- One side frame of a 5 t hoist trolley, hung on two wheels on a girder's bottom flange. Yearly need: 300.
- Datum: the hoist's middle, and the flange's running face. The frame's inner face is 282 mm from the girder's centre.
- Wheel axles: Ø40 seats at ±330, 70 up. Each wheel presses with up to 24 kN (estimate), 227 mm from the girder's centre.
- Shafts to the other side: M48 ends at ±480, 125 down.
- Guide roller blocks, 65 long and 30 high, at ±470, tops 23 down.
- Sprung rockers: M16 pivots at ±245, 46 down. Their roller nuts, 30 across flats, reach 7 mm into the frame at ±180 and may sink 2 mm.
- Cross shaft at −330, 53 down: bearing 52 × 15; outside, a gearmotor with four M8 on Ø115.
- Cable arm: four M10, 64 × 95, around +350, 105 down.
- Buffer strikers close the ends at ±535.
- Electrical cabinet: outside, centred on +40, on two welded posts 370 apart.

Nearly everything on this side of the trolley meets in one plane, so the frame is a single plate, 1,070 × 355 × 30 mm, of S355. At 30 mm it is plasma-cut. Bores and threads follow once the roller blocks are welded in, so that weld shrinkage doesn't shift them.

The wheels set the thickness. Each presses 70 mm inboard of the plate's middle. Taking a strip 200 mm wide, less the Ø52 bearing seat below the axle and the M16 pivot hole beside it, gives 24,000 × 70 / (132 × 30²/6) = 85 N/mm².

Windows of 65 × 132 mm take the guide roller blocks and leave room for the rollers above them. The bearing's seat is 15 mm deep from the girder's side, with a Ø46 hole behind it as a shoulder. The two Ø45 holes sit 3 mm above the rocker rollers' axes: each nut meets the hole's lower edge after 2 mm and ends the rocker's travel. A 280 × 110 mm opening between the wheels saves weight and takes a sling.

CAD program (CadQuery, mm):

```python
"""Counter side plate.

x runs along the girder from the hoist's middle. y is the height, with the flange's running face at y = 370.
z runs from the outer face toward the girder.
"""

from math import cos, radians, sin
import cadquery as cq

BEAM_TOP_H = 330
JOINT_T = 40
FLANGE_T = 20
FLANGE_H = BEAM_TOP_H + JOINT_T  # the trolley's running face
HOIST_L = 1100
NEAR_PLATE_T = 15
NEAR_Y = NEAR_PLATE_T - HOIST_L / 2
SIDE_T = 30
SIDE_FOOT_H = 190
SIDE_TOP_H = 545
RUNNER_D = 140
RUNNER_Y = 330
RUNNER_H = FLANGE_H + RUNNER_D / 2
TRAVEL_GEARS = (3, 18, 64)  # module, pinion, wheel
CROSS_SHAFT_H = RUNNER_H - TRAVEL_GEARS[0] * sum(TRAVEL_GEARS[1:]) / 2
TROLLEY_DRIVE_SCREWS = (115, (45, 135, 225, 315))
SUPPORT_THREAD = 48
SUPPORT_Y = 480
SUPPORT_H = 245
SUPPORT_HOLE_D = SUPPORT_THREAD + 0.5
STUB_D = 40
ROLLER_D = 52
ROLLER_NUT = (30, 10)
ROLLER_Y = 470
ROLLER_SEAT, ROLLER_SEAT_H = (48, 65, 30), 347
ROCKER_Y = 245
ROCKER_H = FLANGE_H - FLANGE_T - ROLLER_D / 2
ROLLER_ARM = 65
ROCKER_GIVE, ROCKER_HOLE_D = 2, 45  # so far down, the roller's nut meets its hole in the side plate
ROCKER_THREAD = 16
TOW_Y = 350
TOW_H = 265
TOW_SCREWS = (64, 95)
HOIST_CABINET_Y = 40
BEARINGS = {6205: (25, 52, 15), 6206: (30, 62, 16), 6208: (40, 80, 18), 6212: (60, 110, 22), 6217: (85, 150, 28),
            6308: (40, 90, 23), 51207: (35, 62, 18)}
SEAT = 0.011
SIDES = (1, -1)


def polar(radius, angle, centre=(0, 0)):
    return centre[0] + radius * cos(radians(angle)), centre[1] + radius * sin(radians(angle))


def circle_of(pattern, centre=(0, 0)):
    return [polar(pattern[0] / 2, angle, centre) for angle in pattern[1]]


def corners_of(pattern, centre=(0, 0)):
    return [(centre[0] + u * pattern[0] / 2, centre[1] + v * pattern[1] / 2) for u in SIDES for v in SIDES]


def both_sides(y, h):
    return [(s * y, h) for s in SIDES]


def rounded(width, height, radius, centre=(0, 0)):
    """A block as thick as the plate, with rounded upright edges."""
    return (
        cq.Workplane("XY", origin=(*centre, 0))
        .rect(width, height)
        .extrude(SIDE_T)
        .edges("|Z")
        .fillet(radius)
    )


def rocker_holes():
    nut_stop = ROCKER_H - ROLLER_NUT[0] / 2 / cos(radians(30)) - ROCKER_GIVE
    return both_sides(ROCKER_Y - ROLLER_ARM, nut_stop + ROCKER_HOLE_D / 2)


_, outer, width = BEARINGS[6205]
cross_shaft = (-RUNNER_Y, CROSS_SHAFT_H)

plate = (
    cq.Workplane("XY")
    .center(0, (SIDE_FOOT_H + SIDE_TOP_H) / 2)
    .rect(-2 * NEAR_Y, SIDE_TOP_H - SIDE_FOOT_H)
    .extrude(SIDE_T)
)
for centre in both_sides(ROLLER_Y, ROLLER_SEAT_H + 13):
    plate = plate.cut(rounded(ROLLER_SEAT[1], 132, 10, centre))
plate = plate.cut(rounded(280, 110, 40, (HOIST_CABINET_Y, 430)))  # lightening and sling hole

# Tapped holes have the thread's major diameter.
result = (
    plate.faces(">Z")
    .workplane(origin=(0, 0, 0))
    .pushPoints(both_sides(RUNNER_Y, RUNNER_H))
    .hole(STUB_D)
    .pushPoints(both_sides(SUPPORT_Y, SUPPORT_H))
    .hole(SUPPORT_HOLE_D)
    .pushPoints([cross_shaft])
    .cboreHole(outer - 6, outer - SEAT, width)
    .pushPoints(rocker_holes())
    .hole(ROCKER_HOLE_D)
    .pushPoints(circle_of(TROLLEY_DRIVE_SCREWS, cross_shaft))
    .hole(8)
    .pushPoints(corners_of(TOW_SCREWS, (TOW_Y, TOW_H)))
    .hole(10)
    .pushPoints(both_sides(ROCKER_Y, ROCKER_H))
    .hole(ROCKER_THREAD)
)
```
